The top and bottom boards of an oak-look cabinet have raw MDF ends that must be covered, four ends on each cabinet and 8,000 a year. Each end is 455 mm long and 15 mm thick, and stops 2 mm short of the outer face of the side panel that meets the board's inner face. At the front, a strip across the whole width of the cabinet covers the end of this piece; at the rear the board's end is open to view. Hands, vacuum cleaners and removal men knock the outer corner, and the joint with the side panel must look closed.

The cover has to fill a 2 mm step and take knocks, so I make it of solid oak, 2 mm thick, 15 mm wide and 455 mm long. Veneer would wear through at the corner.

Only one long edge is rounded, the one on the cabinet's outside, to 1.5 mm. That radius stays within the 2 mm of oak and never reaches the board's own veneer. The other long edge stays square, because it closes against the side panel's end and a rounding there would show as a groove.

Both ends are cut square: the front strip covers one, and the other lies flush with the rear of the board. The section is constant, so it is moulded as long strip and sawn to length. The same piece fits all four ends when it is turned round.

The model, in CadQuery:

```python
"""End edging."""

import cadquery as cq

DEPTH = 457
BOARD = 15
EDGING = 2                                        # each board is cut this much smaller at an edged side
ROUND = 1.5                                       # eased edges; the other arrises, broken in sanding, are drawn square
DECK_D = DEPTH - EDGING
length = DECK_D
width = BOARD

result = (
    cq.Workplane("XY")
    .box(length, EDGING, width, centered=(True, False, True))
    .faces("<Y")
    .edges(">Z")
    .fillet(ROUND)
)
```
